A distribution box on top of a rack power system needs a roof through which site cables enter. An overhead ladder carries the cables; the roof bears only two covers of about 1 kg each.

Datum: middle of the box's front lower edge; y rearward, z up, mm.

- Box sides: top flanges from x ±201.5 to ±221.5, upper face z 307, M3 threads at x ±211, y 12 + 67n (n = 0 to 9).
- Front cover's rim ends at y 0; back cover's inner face is y 648.5. An inner guard reaches up to z 295.5 at the front.
- Front cable cover: M3 screws at x 0/±87.5/±175, y 20 and 164, and x ±175, y 92. Clear opening at least 300 x 110.
- Rear cable cover: M3 screws at x ±36/±108/±180, y 422 and 636, and x ±180, y 529. Clear opening at least 310 x 175.
- Covers are 1.5 thick; nothing may pass z 311.
- Dry room; 300 a year.

Height is the tight limit here: roof, cover and screw heads share 4 mm above the side flanges. A flat 1.5 mm galvanised sheet puts its top at z 308.5 and the covers' at z 310, which leaves 1 mm for countersunk heads.

- Two large openings weaken the sheet, so its front and rear edges are bent down 12 mm. These bends also close the box's top edges and end at z 296.5, 1 mm above the guard.
- They are 401 mm long and fit between the side flanges with 1 mm at each end.
- The openings are 332 x 126 and 342 x 196 mm. Their edges lie 9 mm inside the screw lines, which leaves metal for drawn M3 collars. The collars point down, so the covers lie flat.
- Twenty countersunk screws hold the roof to the sides, and their heads stay low.

It is punched, tapped and bent, and the open edges are deburred because installers reach past them.

The model, in CadQuery:

```python
"""Roof."""

import cadquery as cq

U, UNITS, ROWS = 44.45, 17, 10
HALF, DEPTH, HEIGHT = 221.5, 650, UNITS * U - 0.8
THIN = 1.0
SHEET = 1.5
BACK = DEPTH - SHEET
LIP = 20
CLEAR = {3: 3.4, 4: 4.5, 6: 6.6, 8: 9, 10: 11}
SUNK, RIM = {3: 5.6, 4: 7.4}, {3: 0.35, 4: 0.5}  # heads of DIN 965 screws, whose rim stands above the countersink
COLLAR = {THIN: 1.1, SHEET: 1.3}
BOX_Z = ROWS * U


def grid(us, vs):
    return [(u, v) for u in us for v in vs]


SEAM_X = 211
BOX_H = HEIGHT - BOX_Z - 2 * SHEET - RIM[3]
ROOF_HOLES = grid((-SEAM_X, SEAM_X), [12 + 67 * i for i in range(10)])
FRONT_HATCH, REAR_HATCH, HATCH_EDGE = (175, (20, 164), 5), (180, (422, 636), 6), 9  # half width and rows of the screws, screws in a row


def block(width, y, z):
    """A box centred across the roof, between two depths and two heights."""
    return cq.Workplane("XY", origin=(0, y[0], z[0])).box(
        width, y[1] - y[0], z[1] - z[0], centered=(True, False, False)
    )


def collars(body, points, thread, t):
    """Drawn and tapped collars, pointing down from the sheet's underside."""
    rims = (
        cq.Workplane("XY", origin=(0, 0, BOX_H))
        .pushPoints(points)
        .circle((thread + t) / 2)
        .extrude(-COLLAR[t])
    )
    return body.union(rims).copyWorkplane(top).pushPoints(points).hole(thread)


def hatch_holes(half, rows, count):
    return grid([half * (2 * i / (count - 1) - 1) for i in range(count)], rows) + grid((-half, half), [sum(rows) / 2])


edge, z = HALF - LIP - 1, (BOX_H, BOX_H + SHEET)
top = cq.Workplane("XY", origin=(0, 0, z[1]))

# sheet bent down at the front and back
inside = block(2 * edge, (SHEET, BACK - SHEET), (z[1] - 12, z[0])).edges("|X and >Z").fillet(SHEET)
roof = (
    block(2 * edge, (0, BACK), (z[1] - 12, z[1]))
    .edges("|X and >Z")
    .fillet(2 * SHEET)
    .cut(inside)
    .union(block(2 * HALF - 2, (2 * SHEET, BACK - 2 * SHEET), z))
)

for half, rows, count in (FRONT_HATCH, REAR_HATCH):
    roof = roof.cut(block(2 * (half - HATCH_EDGE), (rows[0] + HATCH_EDGE, rows[1] - HATCH_EDGE), z))
    roof = collars(roof, hatch_holes(half, rows, count), 3, SHEET)

roof = roof.copyWorkplane(top).pushPoints(ROOF_HOLES).cskHole(CLEAR[3], SUNK[3], 90)

result = roof
```
